A small camera head tilts on a fixed neck. One side already has its bearing; this part is the other, and it goes in last, from outside, once the neck is in place.

- Datum: the tilt axis, with distances measured outward from the neck's middle, in mm.
- The neck, in ABS, has a blind bore of 6.3 that opens at 7 and ends at 3. This part turns in it.
- The head's side wall spans 10.3 to 13.4, with a through hole of 8.9 on the axis. Between wall and neck is a gap of 3.3, which the neck needs during assembly and which must be filled afterwards, so that the head can't shift sideways.
- One 2 mm thread-forming screw enters the wall 8.5 above the axis.
- Load: 93 N across the axis, from a hand twisting the head. Tilt is 45 degrees at 10 degrees/s, and no one will oil it.
- 50,000 a year, indoors.

It slides on ABS without oil, so I choose acetal, injection moulded in a two-plate mould with a core pin.

Along the axis it has three steps. A 1.3 mm flange with a tab takes the screw, outside the wall. A shoulder of 8.8 mm diameter centres in the 8.9 mm hole and runs on through the gap to 0.2 mm short of the neck, which leaves the head that much play on this side. Then comes the journal, 6 mm in diameter and 3.8 mm long, with 0.3 mm of running clearance and 0.4 mm left before the bore's end.

The 93 N acts about 2 mm beyond the shoulder. On a 6 mm journal with a 3 mm core that is 186 N mm / 20 mm³ = 9 MPa, far below what acetal bears. The pressure in the bore is about 5 MPa.

The core keeps the walls at about 1.5 mm, so that the journal doesn't sink out of round. Small tapers on shoulder and journal give draft and lead the part into its holes.

CAD program (OpenSCAD, mm):

```openscad
// Tilt pivot. X lies along the tilt axis, with 0 at the neck's middle; outward is -X, and Z is up.

$fn = 96;

PLAY = 0.2;  // a side, between mouldings that move or drop in
CLEAR = 2.3;
HUB_LEFT = -7;
PIVOT_D = 6;
PIVOT_FACE = -13.4;
PIVOT_TIP = -3.4;
PIVOT_FLANGE = 1.3;
PIVOT_SCREW_Z = 8.5;
PIVOT_SHOULDER = 8.8;  // it fills the gap between wall and neck

r = PIVOT_SHOULDER / 2;
shoulder = HUB_LEFT - PLAY;

// A profile of [radius, x], turned about the X axis.
module turned(profile) {
    rotate([0, 90, 0])
        rotate_extrude()
            polygon(profile);
}

module pivot_core() {
    face = PIVOT_FACE - PIVOT_FLANGE;
    turned([
        [0, face - 1],
        [r - 1.6, face - 1],
        [r - 1.75, shoulder - 1.8],
        [1.5, shoulder - 1.6],
        [1.4, PIVOT_TIP - 1.4],
        [0, PIVOT_TIP - 1.4]
    ]);
}

module flange() {
    translate([PIVOT_FACE - PIVOT_FLANGE, 0, 0])
        rotate([90, 0, 90])
            linear_extrude(PIVOT_FLANGE) {
                circle(r + 1.5);
                hull() {
                    circle(d = 5.6);
                    translate([0, PIVOT_SCREW_Z]) circle(d = 5.6);
                }
            }
}

module journal() {
    root = PIVOT_FACE - PIVOT_FLANGE / 2;  // sunk into the flange
    turned([
        [0, root],
        [r, root],
        [r, PIVOT_FACE],
        [r - 0.06, shoulder - 0.4],
        [r - 0.4, shoulder],
        [PIVOT_D / 2, shoulder],
        [PIVOT_D / 2 - 0.03, PIVOT_TIP - 0.4],
        [PIVOT_D / 2 - 0.45, PIVOT_TIP],
        [0, PIVOT_TIP]
    ]);
}

difference() {
    union() {
        flange();
        journal();
    }
    pivot_core();
    translate([0, 0, PIVOT_SCREW_Z])
        rotate([0, -90, 0])
            cylinder(d = CLEAR, h = 20);
}
```
